The floor of an open-fronted wooden frame for a desk music box, this board stands on the table and carries the music movement and two side walls; 1,500 a year are needed, for heated rooms. From the centre of its underside, with x to the right and y to the back, the walls have their outer faces at x = ±48.5 mm, are 8 mm thick and 70 mm deep, and end in 45° cuts, while the movement rests on a loose 6 mm block with its M2.5 threads, 4.5 mm deep, above (-27.5, -11) and (2.9, 11.9). The movement must come out from below with a hex key, nothing may stand proud of the underside, and a 30 N push on the figure above comes down through the walls.

The walls fix the outline: 97 mm long outside, 70 mm deep and 8 mm thick, with 45° ends. I make it in walnut from planed strip, sawn to the mitres, with the grain along its length.

Each mitre gets two 3 mm dowels, in holes 3.1 mm across and 4.3 mm deep, square to the cut. They start 2.5 mm from the inner face, which leaves about 1.4 mm of wood outside them. Started at the middle of the mitre, they would break through the underside.

Two 2.7 mm holes pass the movement's screws. Their 6 mm countersinks take the 5.6 mm head of an M2.5 x 18 screw and sink it 0.2 mm, so the board sits flat. That length passes 14 mm of wood and enters about 4 mm of thread. All holes are drilled in a jig. The board is oiled, except on the glue faces.

The model, in FreeCAD:

```python
"""Base, drawn upside down: the underside is at z = 8, and y points to the front."""

import math
import FreeCAD as App
import Part
from FreeCAD import Vector

GLUE = 0.1  # play of a glued peg
WIDTH = 97
DEPTH = 70
BOARD = 8
BOARD_R = 0.8
DOWEL_D = 3
DOWEL_HOLE = 4.3
DOWEL_BORE = DOWEL_D + GLUE  # dowel is used as it is sold
MITRE_DOWEL_Y = 22
MITRE_DOWEL_IN = 2.5
PLINTH_T = 6
MOVEMENT = Vector(-9, 18, BOARD + PLINTH_T)
MOUNT_PITCH, MOUNT_ANGLE, MOUNT_AT = 38.1, math.radians(37), Vector(-18.5, -29, 0)  # 18-note movement, two M2.5 holes
MOUNTS = [MOUNT_AT, MOUNT_AT + Vector(MOUNT_PITCH * math.cos(MOUNT_ANGLE), MOUNT_PITCH * math.sin(MOUNT_ANGLE), 0)]
MOUNT_CLEAR = 2.7
MOUNT_SINK = 6


def drill(at, direction, diameter, depth):
    """A blind hole with the drill's point, from at along direction."""
    point = diameter / 2 / math.tan(math.radians(59))
    hole = Part.makeCylinder(diameter / 2, depth)
    tip = Part.makeCone(diameter / 2, 0, point, Vector(0, 0, depth))
    hole = hole.fuse(tip)
    hole.Placement = App.Placement(at, App.Rotation(Vector(0, 0, 1), direction))
    return hole


def mitre_holes(length):
    """The places and directions of the four dowel holes in a board's mitres."""
    return [(Vector(s * (length / 2 - BOARD + MITRE_DOWEL_IN), y, MITRE_DOWEL_IN), Vector(-s, 0, 1))
            for s in (-1, 1) for y in (-MITRE_DOWEL_Y, MITRE_DOWEL_Y)]


def board(length):
    """A mitred board along x, its inner face at z = 0."""
    outline = Part.makePolygon([
        Vector(-length / 2 + BOARD, -DEPTH, 0),
        Vector(length / 2 - BOARD, -DEPTH, 0),
        Vector(length / 2, -DEPTH, BOARD),
        Vector(-length / 2, -DEPTH, BOARD),
        Vector(-length / 2 + BOARD, -DEPTH, 0),
    ])
    mitred = Part.Face(outline).extrude(Vector(0, 2 * DEPTH, 0))
    part = Part.makeBox(length, DEPTH, BOARD, Vector(-length / 2, -DEPTH / 2, 0))
    long_edges = [e for e in part.Edges if abs(e.tangentAt(e.FirstParameter).x) > 0.9]
    part = part.makeFillet(BOARD_R, long_edges).common(mitred)
    for at, direction in mitre_holes(length):
        part = part.cut(drill(at, direction, DOWEL_BORE, DOWEL_HOLE))
    return part


def base_holes():
    return [(MOVEMENT.x + m.x, -MOVEMENT.y - m.y) for m in MOUNTS]


result = board(WIDTH)
for x, y in base_holes():
    clear = Part.makeCylinder(MOUNT_CLEAR / 2, BOARD + 2, Vector(x, y, -1))
    sink = Part.makeCone(0, MOUNT_SINK / 2, MOUNT_SINK / 2, Vector(x, y, BOARD - MOUNT_SINK / 2))  # 90 degrees
    result = result.cut(clear).cut(sink)

Part.show(result)
```
